Between the plastic cover and the metal housing of a burner actuator, this seal keeps out splashing water from -20 to +60 °C. It lies in a groove in the cover, 2.2 mm wide and 2.5 deep once the two parts touch. The groove runs 0.1 to 2.3 mm inside the housing's outline, which measured from the shaft axis goes from y=-120.5 to 40 with half widths of 32.4, then 46.6 from y=-82 to 18.5, then 33. Four M4 screws of about 750 N each close the joint. Fitters take the cover off and turn it over, and the seal must stay in it. 20,000 a year.

The joint is about 480 mm long and has 3,000 N to close it, roughly 6 N per mm, so the section must be soft and narrow. I make it 1.4 mm wide and 3.1 high. The 2.5 mm groove squeezes it by 0.6 mm, or 19 per cent. It fills 4.3 of the groove's 5.5 mm², which leaves the rubber room to spread.

A strip this loose would fall out of an upturned cover. Gluing it would cost time at assembly and at every replacement. Instead, 28 round nubs of 2.4 mm, wider than the 2.2 mm groove, grip its walls. They are only half as high as the strip, so they don't stiffen the sealing edge.

EPDM stands weather and the temperature range. Compression moulding makes the closed outline with its nubs in one piece, without a joint that could leak.

The model, in build123d:

```python
"""Cover gasket."""

from math import acos, radians, sin, tan
from build123d import *

END, BACK, TAIL = -120.5, 18.5, 40  # y of the cable end, of the gear chamber's end and of the tail behind the shaft
NARROW, WIDE, TAIL_WIDTH = 32.4, 46.6, 33
CORNER, STEP_SLANT = 6, 8
COLUMN_Y = -76.5
GASKET, GASKET_HEIGHT = (-1.9, -0.5), 3.1
NUB_D, NUBS = 2.4, 28  # wider than the groove, they keep the gasket in the loose cover
UP = (Align.CENTER, Align.CENTER, Align.MIN)


def slope(angle):
    return tan(radians(angle))


def mirrored(half):
    """A closed outline from its half on +x."""
    return half + [(-x, y, r) for x, y, r in half[::-1]]


def grown(corners, by):
    """An anticlockwise outline of corners (x, y, radius), moved outward."""
    out = []
    for a, b, c in zip(corners[-1:] + corners[:-1], corners, corners[1:] + corners[:1]):
        u, v = (Vector(b[:2]) - Vector(a[:2])).normalized(), (Vector(c[:2]) - Vector(b[:2])).normalized()
        place = Vector(b[:2]) + (u + v).cross(Vector(0, 0, 1)) * (by / (1 + u.dot(v)))
        out.append((place.X, place.Y, b[2] and max(b[2] + by * (1 if u.cross(v).Z > 0 else -1), 0.5)))
    return out


def section(corners, z=0, by=0, plane=Plane.XY):
    """The sketch of an outline with rounded corners, at height z."""
    corners, arcs = grown(corners, by), []
    for a, b, c in zip(corners[-1:] + corners[:-1], corners, corners[1:] + corners[:1]):
        p = Vector(b[:2])
        u, v = (Vector(a[:2]) - p).normalized(), (Vector(c[:2]) - p).normalized()
        half = acos(u.dot(v)) / 2
        arcs.append((p + u * (b[2] / tan(half)), p + (u + v).normalized() * (b[2] / sin(half) - b[2]), p + v * (b[2] / tan(half))))
    with BuildSketch(plane.offset(z)) as sketch:
        with BuildLine():
            for corner, arc, following in zip(corners, arcs, arcs[1:] + arcs[:1]):
                if corner[2]:
                    ThreePointArc(*arc)
                Line(arc[2], following[0])
        make_face()
    return sketch.sketch


RIM_OUTLINE = mirrored([(NARROW, END, 0.8), (NARROW, COLUMN_Y - CORNER * slope(45 - STEP_SLANT / 2) - (WIDE - NARROW) * slope(STEP_SLANT), 6),
                        (WIDE, COLUMN_Y - CORNER * slope(45 - STEP_SLANT / 2), CORNER), (WIDE, BACK, 1.5), (TAIL_WIDTH, BACK + 0.6, 2), (TAIL_WIDTH, TAIL, CORNER)])

middle = section(RIM_OUTLINE, 0, sum(GASKET) / 2).wire()
with BuildPart() as gasket:
    extrude(section(RIM_OUTLINE, 0, GASKET[1]), GASKET_HEIGHT)
    extrude(section(RIM_OUTLINE, 0, GASKET[0]), GASKET_HEIGHT, mode=Mode.SUBTRACT)
    with Locations(*[middle @ ((k + 0.5) / NUBS) for k in range(NUBS)]):
        Cylinder(NUB_D / 2, GASKET_HEIGHT / 2, align=UP)

result = gasket.part
```
